Each drive wheel of an indoor robot rides on a swinging arm, pressed down by a coil spring. We need the rod that guides this spring and ends the arm's downward travel.

Datum is the underside of the steel deck above. The deck and a sheet on it are 9.4 mm thick together, with a 6.6 mm hole. The spring has a 19 mm inside diameter. Its upper seat, bored 10.2 mm, pushes up against the rod with 110 N at rest and 176 N at most. The arm has a 16 mm hole, and its underside lies 121.8 mm below the deck. A rubber ring, 20 mm across, 7 mm thick and bored 9.6 mm, must stop the arm after its edge has dropped 6 mm; an 18 mm washer backs the ring. With the robot lifted, the ring carries 125 N.

Spring and seat must stay captive on the arm before the deck is fitted. We build 24 a year, for floors that are sometimes mopped.

The rod has to cage the spring on the bench and later hang from the deck, so it gets a head at the top and an M6 thread in each end. The lower thread holds washer and rubber ring; the upper one takes the screw that draws the rod up to the deck.

Length follows from the stop. At 135 mm, the top of the 7 mm ring lies 128 mm below the deck, 6.2 mm under the resting arm.

A 10 mm shank passes the seat, grips the rubber ring and leaves 3 mm all round in the arm's hole. Around the thread, 50 mm² of steel remains, so 125 N gives only 2.5 MPa. The head is 16 mm across and 8 mm high, which the seat's 10.2 mm bore cannot pass. Two flats, 13 mm apart, let a spanner hold the rod while either screw is tightened.

It is turned from 303 stainless, which cuts well and needs no coating against mop water; the flats are milled afterwards.

The model, in CadQuery:

```python
"""Spring rod, from its lower end up; the deck's underside lies at z = 135. Between its head and the rubber ring, spring and seat are caged on the arm; a spanner holds it by the flats."""

import math
import cadquery as cq

PITCH = {2.5: 0.45, 3: 0.5, 4: 0.7, 5: 0.8, 6: 1, 8: 1.25}  # ISO 261 coarse
TAP_DRILL = {2.5: 2.05, 3: 2.5, 4: 3.3, 5: 4.2, 6: 5, 8: 6.8}
ROD_D = 10
ROD_LENGTH = 135
ROD_HEAD = 16
ROD_HEAD_T = 8
ROD_FLATS = 13


def tapped(body, m, face, depth):
    """Blind threads, each with its core hole three pitches deeper."""
    return body.faces(face).workplane(origin=(0, 0, 0)).cboreHole(TAP_DRILL[m], m, depth, core_depth(m, depth))


def core_depth(m, depth):
    return depth + math.ceil(3 * PITCH[m])


END_THREAD = 14

r, head, neck = ROD_D / 2, ROD_HEAD / 2, ROD_LENGTH - ROD_HEAD_T
p = (
    cq.Workplane("XZ")
    .polyline([(0, 0), (r - 0.5, 0), (r, 0.5), (r, neck), (head, neck), (head, ROD_LENGTH - 0.5), (head - 0.5, ROD_LENGTH), (0, ROD_LENGTH)])
    .close()
    .revolve(360, (0, 0, 0), (0, 1, 0))
)
p = p.intersect(cq.Workplane("XY").box(ROD_FLATS, 2 * ROD_HEAD, ROD_LENGTH, centered=(True, True, False)))
p = tapped(p, 6, "<Z", END_THREAD)
p = tapped(p, 6, ">Z", END_THREAD)

result = p
```
